This ring-shaped housing joins a robot mop's lid to its lower body. Datum: the seam with the lower body, heights upward, mm, origin on the centre line.
- Outline: 225 square, corner radius 88; the lower body's lip, 2.5 high, stands up 1.5 inside it. Four 2.6 × 8 screws come up through posts ending at −4, at (±68, ±68).
- Lid: octagon 190 × 188, end edges 108, side edges 96, foot at 7, 2.5 thick and unbroken, edge at 15. Its four 2.6 mm screws enter from below at (±58, ±80).
- A circuit board hangs from the lid in x −46 to 20, y −75 to −33, down to 6. A buzzer, 12 across, hangs at (40, 80) down to 8.5.
- 100 N may press on the lid.
- Water entering at the lid's seam must stay off the board.
- 100,000 a year.

The lid needs a seat, a frame and a way for water to leave, and one ABS moulding gives all three.

A ledge at 7 mm, 2 mm thick and 14 mm wide, carries the lid's foot and takes its screws. The recess wall leaves a 0.5 mm seam round the lid, 1.3 mm along the flanks beyond the side notches. The ledge's opening clears the board's corners.

Water that passes the seam lands on the ledge. An upstand along the inner edge and four drains make it a gutter. The upstand is 1.3 mm high, which just passes under the buzzer with 0.2 mm to spare. Each drain is a slot through the ledge, 3.5 mm wide, that runs outward under the foot to the recess wall. Round 3.5 mm holes at (±78, ±58) would miss the water in the seam: they start 4.3 mm inside the lid's edge, and the lid's foot stands flat on the ledge between, so water only seeps through to them.

Outside, the wall follows the outline to 5 mm, then a bevel 9.5 mm wide rises to the rim at 14 mm, 1 mm below the lid's edge. A V notch crosses the rim on each flank. The side wall is about 2.3 mm thick, thinned at its foot to fit over the lip. Four 6 mm bosses reach down from the ledge to the posts.

The model, in CadQuery:

```python
"""Upper shell. Heights here start 42 mm below the seam: the brief's 0 is z = 42."""

from math import radians, tan
import cadquery as cq

WALL, RIB, DRAFT = 2, 1.2, 0.7
BOSS, PILOT, CLEAR = 6, 2.1, 2.9  # for 2.6 x 8 tapping screws
PILOT_DEPTH, LEAD_IN = 7.5, 0.3


def mirrored(x, y):
    return [(x, y), (-x, y), (-x, -y), (x, -y)]


BODY, BODY_R = 225, 88
SEAM_Z = 42
BAND_Z = 47
RIM_Z = 56
BEVEL, BEVEL_BLEND = 9.5, 1.5
LIP_INSET, LIP_HIGH, LIP_PLAY = 1.5, 2.5, 0.15
NOTCH_Y, NOTCH_WIDE, NOTCH_DEEP = -4, 7, 2.5
LEDGE_Z = 49
LEDGE_WIDE = 14
UPSTAND = 1.3
DRAIN_LONG, DRAIN_WIDE = 13, 3.5  # before the recess wall cuts them off
LEDGE_DRAINS = mirrored(83, 58)
CASE_SCREWS, CASE_JOINT_Z = mirrored(68, 68), 38
COVER_X, COVER_Y, COVER_END, COVER_SIDE = 95, 94, 54, 48
COVER_GAP = 0.5
FRONT_GAP = 1.3
COVER_SCREWS = mirrored(58, 80)


def lean(height, angle=DRAFT):
    return abs(height) * tan(radians(angle))


def outline(points, z):
    return cq.Wire.makePolygon([(x, y, z) for x, y in points], close=True)


def loft(*sections):
    return cq.Workplane(obj=cq.Solid.makeLoft(list(sections), True))


def plan(inset, z):
    """The body's outline, set in by inset."""
    square = outline(mirrored(BODY / 2 - inset, BODY / 2 - inset), z)
    return square.fillet2D(BODY_R - inset, square.Vertices())


def octagon_corners():
    half = [(COVER_END, -COVER_Y), (COVER_X, -COVER_SIDE), (COVER_X, COVER_SIDE), (COVER_END, COVER_Y)]
    return half + [(-x, -y) for x, y in half]


def octagon(inset, z):
    """The cover's outline, set in by inset."""
    return outline(octagon_corners(), z).offset2D(-inset, "intersection")[0]


def recess(out, z):
    """The outline of the cover's recess, set out by out. Ahead of the notches the seam is wider."""
    wider = FRONT_GAP - COVER_GAP
    half = [
        (COVER_END, -COVER_Y),
        (COVER_X, -COVER_SIDE),
        (COVER_X, NOTCH_Y),
        (COVER_X + wider, NOTCH_Y),
        (COVER_X + wider, COVER_SIDE),
        (COVER_END + wider / 2, COVER_Y),
    ]
    corners = half + [(-x, y) for x, y in reversed(half)]
    return outline(corners, z).offset2D(COVER_GAP + out, "intersection")[0]


def cones(points, z0, d0, z1, d1):
    (z0, d0), (z1, d1) = sorted([(z0, d0), (z1, d1)])
    cone = cq.Solid.makeCone(d0 / 2, d1 / 2, z1 - z0)
    return (
        cq.Workplane("XY", origin=(0, 0, z0))
        .pushPoints(points)
        .eachpoint(lambda loc: cone.moved(loc), useLocalCoordinates=True, combine=True)
    )


def bosses(points, root, tip, d):
    """Round posts, d across at the tip and drafted toward the root."""
    return cones(points, root, d + 2 * lean(tip - root), tip, d)


def pilots(points, mouth, floor, d):
    """Drafted holes for tapping screws, d across at half depth."""
    taper = lean(floor - mouth, 0.55)
    holes = cones(points, mouth, d + taper, floor, d - taper)
    lead = LEAD_IN if floor > mouth else -LEAD_IN
    return holes.union(cones(points, mouth, d + taper + 2 * LEAD_IN, mouth + lead, d))


def notch(side, drop=0):
    """The V that crosses the rim on one flank and dies out down the bevel."""
    high = 5 + drop
    wide = high * NOTCH_WIDE / NOTCH_DEEP / 2
    sections = []
    for x, z in (
        (COVER_X - 1, RIM_Z - NOTCH_DEEP),
        (BODY / 2 - BEVEL - 1, RIM_Z - NOTCH_DEEP),
        (BODY / 2, BAND_Z + 0.4),
    ):
        corners = [(NOTCH_Y, z - drop), (NOTCH_Y + wide, z - drop + high), (NOTCH_Y - wide, z - drop + high)]
        sections.append(cq.Wire.makePolygon([(side * x, y, h) for y, h in corners], close=True))
    return loft(*sections)


rebate, rebate_z, under = LIP_INSET - LIP_PLAY, SEAM_Z + LIP_HIGH + 0.2, RIM_Z - WALL
room = (
    loft(plan(2.3, rebate_z), plan(2.35, BAND_Z - 0.6), plan(BEVEL + 0.8, under))
    .union(loft(plan(rebate - 0.05, SEAM_Z), plan(rebate, rebate_z)))
    .cut(notch(-1, 2.4))
    .cut(notch(1, 2.4))
    .cut(loft(recess(1.6, LEDGE_Z - WALL), recess(1.6 + lean(RIM_Z - LEDGE_Z + WALL), RIM_Z)))
)

# the drains, which end at the recess wall
slots = (
    cq.Workplane("XY", origin=(0, 0, LEDGE_Z - WALL / 2))
    .pushPoints(LEDGE_DRAINS)
    .box(DRAIN_LONG, DRAIN_WIDE, WALL)
    .intersect(loft(recess(0, SEAM_Z), recess(0, RIM_Z)))
)

shell = (
    loft(plan(0, SEAM_Z), plan(0.1, BAND_Z), plan(BEVEL, RIM_Z))
    .edges(">>Z[2] or >>Z[-1]")
    .fillet(BEVEL_BLEND)
    .cut(room)
    .cut(notch(-1))
    .cut(notch(1))
    .cut(loft(recess(-lean(RIM_Z - LEDGE_Z), LEDGE_Z), recess(0, RIM_Z)))
)

# the ledge is a gutter: an upstand along its inner edge, and four drains that run out under the lid's foot
shell = (
    shell.union(loft(octagon(LEDGE_WIDE - RIB - 0.05, LEDGE_Z), octagon(LEDGE_WIDE - RIB, LEDGE_Z + UPSTAND)))
    .cut(
        loft(
            octagon(LEDGE_WIDE, LEDGE_Z - WALL),
            octagon(LEDGE_WIDE + 0.05, LEDGE_Z),
            octagon(LEDGE_WIDE, LEDGE_Z + UPSTAND),
        )
    )
    .cut(slots)
)

cover_holes = (
    cq.Workplane("XY", origin=(0, 0, LEDGE_Z - WALL))
    .pushPoints(COVER_SCREWS)
    .circle(CLEAR / 2)
    .extrude(WALL)
)
shell = (
    shell.union(bosses(CASE_SCREWS, LEDGE_Z - WALL, CASE_JOINT_Z, BOSS))
    .cut(pilots(CASE_SCREWS, CASE_JOINT_Z, CASE_JOINT_Z + PILOT_DEPTH, PILOT))
    .cut(cover_holes)
)

result = shell
```
